A toy robot's wheel gearmotor needs an upright mount between two decks, which also holds the decks apart. Measure from the wheel axle, forward and up, in mm.

- The gearmotor lies flat on the outer face, from 11.2 behind the axle to 25.8 ahead. It has a peg of 4 diameter, 2 high, 11.25 ahead, and two M3 through holes 20.6 ahead, 8.75 above and below the axle.
- The decks' facing surfaces are at -16.5 and +13.5. Both decks are 2.5 thick and have a slot 9.5 long, centred 8.55 ahead; ribs in it narrow the 4.1 width to 3.8.
- Other pieces begin 21 behind and 34 ahead of the axle.
- Wheel torque is up to 0.05 N m, and a hand on the robot puts 25 N on the wheel, whose middle is 32.3 out from the gearmotor's inner face.
- Dry indoor use. No glue. 20,000 a year.

The deck slots call for a 4 mm sheet, and the wall has features in one plane only, so it is laser-cut from plywood.

The body is 36 mm long and 30 mm high, the full gap between the decks. It runs from 9.2 mm behind the axle to 26.8 mm ahead, which backs nearly the whole gearbox. One 9.5 mm tab at the top and one at the bottom, each 2.5 mm long, end flush with the decks' outer faces. Their corners are cut back 0.4 mm so they find the slots.

Through the wheel, a hand's load pushes each tab sideways: 25 x (32.3 + 2) / 30 = 29 N, or 0.8 MPa of shear, which is slight.

A 4.3 mm hole takes the peg and two 3.2 mm holes take the screws. Shared between the screws as a couple, the wheel's torque is only 0.05 / 0.0175 = 3 N on each. The upper hole keeps 3.1 mm of wood above it.

The model, in CadQuery:

```python
"""Motor wall. Origin on the wheel axle. The TT gearmotor's peg and two M3 holes locate it."""

import cadquery as cq

THIN = 2.5                  # the decks' thickness, and so the tabs' length
THICK = 4                   # the wall's own sheet
LEAD_IN = 0.4               # on the corners of tabs
MOUNT_Y, MOUNT_PITCH, MOUNT_HOLE = 20.6, 17.5, 3.2
PEG_D = 4
MODULE = 0.5
FIRST_STAGE = (9, 36)
PIN_Y = MODULE * sum(FIRST_STAGE) / 2
DECK_GAP = 30
LOWER_Z = 14
FLOOR_Z = LOWER_Z + THIN    # the floor of the bay
TOP_Z = FLOOR_Z + DECK_GAP
WALL_REAR, WALL_FRONT = 22, 58
WALL_TAB_Y, WALL_TAB = 39.75, 9.5
TYRE_D = 66
AXLE_Y, AXLE_Z = 31.2, TYRE_D / 2


def tab(width, length):
    """A tab that stands on the origin and points along +y, with its lead-in."""
    w = width / 2
    return (
        cq.Workplane("XY")
        .polyline([(-w, 0), (w, 0), (w, length - LEAD_IN), (w - LEAD_IN, length),
                   (LEAD_IN - w, length), (-w, length - LEAD_IN)])
        .close()
        .extrude(THICK)
    )


low, high = FLOOR_Z - AXLE_Z, TOP_Z - AXLE_Z
wall = (
    cq.Workplane("XY")
    .box(WALL_FRONT - WALL_REAR, DECK_GAP, THICK, centered=False)
    .translate((WALL_REAR - AXLE_Y, low, 0))
    .union(tab(WALL_TAB, THIN).translate((WALL_TAB_Y - AXLE_Y, high, 0)))
    .union(
        tab(WALL_TAB, THIN)
        .rotate((0, 0, 0), (0, 0, 1), 180)
        .translate((WALL_TAB_Y - AXLE_Y, low, 0))
    )
    .faces(">Z")
    .workplane(origin=(0, 0, 0))
    .pushPoints([(MOUNT_Y, -MOUNT_PITCH / 2), (MOUNT_Y, MOUNT_PITCH / 2)])
    .hole(MOUNT_HOLE)
    .faces(">Z")
    .workplane(origin=(0, 0, 0))
    .pushPoints([(PIN_Y, 0)])
    .hole(PEG_D + 2 * 0.15)
)

result = wall
```
